On a small outdoor survey robot, each front post stands 20 mm further inboard than the frame rail that must carry it. Design the piece that joins the two. Distances run from the post's axis.

- Rail: 20 x 20 mm slotted profile, running fore and aft, its axis 20 mm outboard. Its inner face has a 6 mm slot at mid-height for M5 slot nuts. Its front end is 10 mm ahead.
- Post: 20 x 20 mm, standing on your top face, which is level with the rail's top.
- A bought corner bracket behind the post needs an M5 fixing on your top face, 28 mm behind the axis, that can be slid to suit.
- Load: 250 N up or down and 150 N fore or aft through the post.
- Outdoors, in rain and road dirt.
- Ten a year.

The top face needs an adjustable M5 fixing and the height must match the rail, so I saw the stub from the same 20 x 20 slotted 6063-T6 profile. The slot takes the bracket's nut without a drilled hole.

Two M5 screws cross the stub into the rail's slot, 15 and 75 mm behind the post's axis. With the post ahead of both, the front screw carries 250 x 75/60 = 313 N and the rear one 63 N the other way. The 150 N along the rail brings the front screw to about 350 N. Clamped at about 3 kN with friction of 0.15, each holds 450 N.

A head on the slot's thin lips would bend them. Each hole is therefore counterbored 9 mm wide and 6 mm deep, down to the core, which also sinks the head below the face. The stub is 110 mm long, which leaves 25 mm behind the rear screw. It is anodised against the weather.

The part in CadQuery (millimetres):

```python
"""Nose stub: z runs forward from its rear end, which lies 100 mm behind the post's axis; +x points inboard, where the screws go in."""

import cadquery as cq

CLEAR = {3: 3.4, 4: 4.5, 5: 5.5, 6: 6.6}
HALF = 10
SLOT_W, SLOT_LIP, SLOT_ROOM, SLOT_DEPTH, BAR_CORE = 6, 2, 12, 6, 4.2
TIE_SEAT = 9  # the counterbore that takes a screw's head down to the core
X_NOSE = 700
NOSE_STUB_L, NOSE_SCREWS_X = 110, (625, 685)


def bar_outline():
    mouth, room, lip, floor = SLOT_W / 2, SLOT_ROOM / 2, HALF - SLOT_LIP, HALF - SLOT_DEPTH
    side = [(HALF - 1, HALF), (mouth, HALF), (mouth, lip), (room, lip), (room, lip - 1), (mouth, floor)]
    side += [(-x, y) for x, y in reversed(side)]
    points = []
    for _ in range(4):
        points += side
        side = [(-y, x) for x, y in side]
    return points


across = [x - X_NOSE - HALF + NOSE_STUB_L for x in NOSE_SCREWS_X]  # screws that go in from +x

bar = cq.Workplane("XY").polyline(bar_outline()).close().circle(BAR_CORE / 2).extrude(NOSE_STUB_L)

# Each head is sunk through the slot's lips and bears on the core.
bar = (
    bar.copyWorkplane(cq.Workplane("YZ", origin=(HALF, 0, 0)))
    .pushPoints([(0, z) for z in across])
    .cboreHole(CLEAR[5], TIE_SEAT, SLOT_DEPTH)
)

result = bar
```
